In the hip drives of a walking animal, three of these gears circle between a sun of 18 teeth (profile shift +0.3) and a fixed ring of 96, all module 0.5 and 20°, with centres 14.25 mm from the axis. Each turns on a drawn-cup needle bearing, 8 mm outside and 8 mm long, between two carrier faces 8.4 mm apart. At the drive's peak of 23.7 N m every mesh carries 277 N, the teeth are loaded on both flanks in turn, the grease is for life, and 960 gears are needed a year.

Sun and ring leave room for (96 - 18) / 2 = 39 teeth. The sun's shift of +0.3 is balanced by -0.3 here, which keeps the centre distance at 14.25 mm.

A width of 8 mm fills the carrier with 0.2 mm free on each side. The tooth root then sees about 277 / (8 × 0.5 × 0.38) = 180 MPa. It reverses with every turn, and the flanks also wear, so I choose 16MnCr5, hobbed and case-hardened.

Hardening moves the bore, and a drawn cup takes its roundness from its seat. The bore is therefore ground afterwards, to 7.99 mm for a light press. Nearly 5 mm of steel remains between bore and tooth roots, so the cup's pressure hardly reaches the teeth. One end of the bore has a 0.3 mm lead-in.

The part in CadQuery (millimetres):

```python
"""Planet gear."""

import math
import cadquery as cq

LEAD = 0.3  # lead-in chamfers
BEARING_PRESS = 0.012
MODULE, BACKLASH, TEETH_SUM = 0.5, 0.03, 57  # of sun and planet: both gear sets run on the same carrier
SUN_TEETH, SHIFT = {"hip": 18, "knee": 12}, {"hip": 0.3, "knee": 0.4}
PLANET_TEETH = {gears: TEETH_SUM - teeth for gears, teeth in SUN_TEETH.items()}
GEAR_W = 8
NEEDLE_OD = 8


def polar(r, angle):
    return r * math.cos(math.radians(angle)), r * math.sin(math.radians(angle))


def gear_outline(teeth, shift, addendum=1, dedendum=1.25, thinned=BACKLASH):
    """Involute teeth of 20 degrees, the first on +x."""
    alpha, r = math.radians(20), MODULE * teeth / 2
    base, tip, root = r * math.cos(alpha), r + MODULE * (addendum + shift), r - MODULE * (dedendum - shift)
    involute = lambda a: math.tan(a) - a
    half = lambda at: math.degrees((math.pi / 2 + 2 * shift * math.tan(alpha) - thinned / MODULE) / teeth + involute(alpha) - involute(math.acos(min(base / at, 1))))
    outline = cq.Workplane("XY").moveTo(*polar(root, -half(root)))
    for k in range(teeth):
        rise, fall = [[polar(at, 360 * k / teeth + way * half(at)) for at in (root, (root + tip) / 2, tip)] for way in (-1, 1)]
        outline = (
            outline.threePointArc(rise[1], rise[2])
            .lineTo(*fall[2])
            .threePointArc(fall[1], fall[0])
            .lineTo(*polar(root, 360 * (k + 1) / teeth - half(root)))
        )
    return outline.close()


gears = "hip"
bore = NEEDLE_OD - BEARING_PRESS

planet = (
    gear_outline(PLANET_TEETH[gears], -SHIFT[gears])
    .extrude(GEAR_W)
    .faces(">Z")
    .workplane(origin=(0, 0, GEAR_W))
    .cskHole(bore, bore + 2 * LEAD, 90)
)

result = planet
```
